A switch panel is screwed over an opening in a carrier's rear wall. Something must keep rain and hose water out of the electrical bay behind it. Datum: the middle of the opening's lower edge, y sideways, z up.

- Opening: 150 wide, 85 high, corners of 8.
- Four M5 screws at y ±84, z 4 and 64; they pass through the joint into holes tapped right through the wall, and go in with medium threadlocker.
- The wall ends at z 93.
- The panel is flat over y ±94 and from z -14 up to the wall's top.
- Screwed on, the panel stands 2 mm off the wall; no stop sets this gap.
- Both faces are painted steel, not machined.
- The panel is taken off for service and must go back without loose bits to line up.
- Quantity: 150 a year.

Painted, folded steel isn't flat enough for a thin hard gasket, and four small screws can't squeeze a stiff one. I choose closed-cell foam, 3 mm thick. At the 2 mm gap it is squeezed by a third, which takes up the unevenness and lets no water through its cells. Screws driven home would crush it, so they are turned evenly, only until the gap is 2 mm; the threadlocker then holds them there.

It is one frame, 186 wide and 107 high, laser-cut from self-adhesive sheet. It needs no die and stays on the panel when that comes off.

The side strips are 18 wide, with the screws in their middle. Each 5.5 hole then has 6.25 mm of foam toward the opening and as much toward the outside, so water that follows a screw can't spread to the opening. The foam can't stop it along the thread, which leads into the bay: the threadlocker seals that, and is renewed each time the panel goes back. Above the opening the wall leaves room for only 8 mm of foam; below, the strip is 14. The inner edge follows the opening.

The part in CadQuery (millimetres):

```python
"""Rear gasket. Between the rear panel and the hull, round the window and the screws.

x is sideways and y is up from the floor: the opening's lower edge is at y = 236. z = 0 lies on the panel.
"""

import cadquery as cq

RIM_Z = 329
GUARD_LOW = 222
GUARD_SCREWS = [(y, z) for y in (-84, 84) for z in (240, 300)]
REAR_WINDOW = (150, 236, 321)  # width, sill, lintel
REAR_GASKET_W = 186
REAR_GASKET_T = 3
CLEAR = {3: 3.4, 4: 4.5, 5: 5.5, 6: 6.6, 8: 9, 10: 11, 12: 13.5, 16: 17.5}

width, sill, lintel = REAR_WINDOW
window = (
    cq.Workplane("XY")
    .center(0, (sill + lintel) / 2)
    .rect(width, lintel - sill)
    .extrude(REAR_GASKET_T)
    .edges("|Z")
    .fillet(8)
)
screws = cq.Workplane("XY").pushPoints(GUARD_SCREWS).circle(CLEAR[5] / 2).extrude(REAR_GASKET_T)
gasket = (
    cq.Workplane("XY")
    .center(0, (GUARD_LOW + RIM_Z) / 2)
    .rect(REAR_GASKET_W, RIM_Z - GUARD_LOW)
    .extrude(REAR_GASKET_T)
    .edges("|Z")
    .fillet(3)
    .cut(window)
    .cut(screws)
)

result = gasket
```
